- Sweeps dust and hair off the floor into a vacuum robot's suction mouth.
- Datum: the inner face of the end cap, on the roller's axis.
- At the far end, the drive gear's face is at 159.7 mm. Below the axis the guard's end wall comes first, at 158.5 mm.
- Runs on a steel hexagon bar, 4.0 mm across flats, which passes right through and drives it.
- The round chamber has a radius of 21.5 mm.
- Skids hold the axis 20 mm above the floor; the roller has to touch hard floors lightly.
- 1,240 rpm in one direction; 0.05 N m, peak 0.2.
- Hair, grit, damp and carpet edges. The user takes it out to clean it.
- One per robot, 60,000 a year.

To touch a floor 20 mm below the axis, the tips run at a radius of 20.5 mm: 0.5 mm of bend on the floor and 1 mm clear of the chamber. That calls for a flexible material, and TPE can be extruded without curing.

Six blades stand on a core of 7 mm radius. Each thins from 3.6 mm at the root to 1.4 at the tip, so it bends mostly near the floor, and smooth rubber gives hair less to hold than bristles. The hexagonal bore is 3.9 mm across flats, so it grips the bar along its full length and needs no glue.

The section is constant, so the roller is simply cut at 157.8 mm, leaving 1.9 mm to the gear but only 0.7 mm to the guard's end wall. The cut may therefore come out up to 1 mm short, but not long. Nothing stops the bar from sliding toward the gear, so the blades' ends can still rub on that wall; a trial has to show how they wear. The cost of straight blades is noise: six strike the floor in each turn, at 124 Hz. That has to be listened to.

The part in FreeCAD (millimetres):

```python
"""Roller. A rubber section with six blades, along z. The end cap's inner face is at z = -78, the gear toward +z."""

import math
import FreeCAD as App
import Part
from FreeCAD import Vector


ROLLER_R = 20.5
ROLLER_X = (-78, 79.8)
ROLLER_HEX = 4


def polar(reach, angle):
    return Vector(reach * math.cos(math.radians(angle)), reach * math.sin(math.radians(angle)), ROLLER_X[0])


def prism(points):
    face = Part.Face(Part.makePolygon(points + points[:1]))
    return face.extrude(Vector(0, 0, ROLLER_X[1] - ROLLER_X[0]))


blades = [p for k in range(6) for p in (polar(7, 60 * k - 16), polar(ROLLER_R, 60 * k + 6), polar(ROLLER_R, 60 * k + 10), polar(7, 60 * k + 14))]
hexagon = [polar((ROLLER_HEX - 0.1) / math.sqrt(3), 60 * k) for k in range(6)]

result = prism(blades).cut(prism(hexagon))
Part.show(result)
```
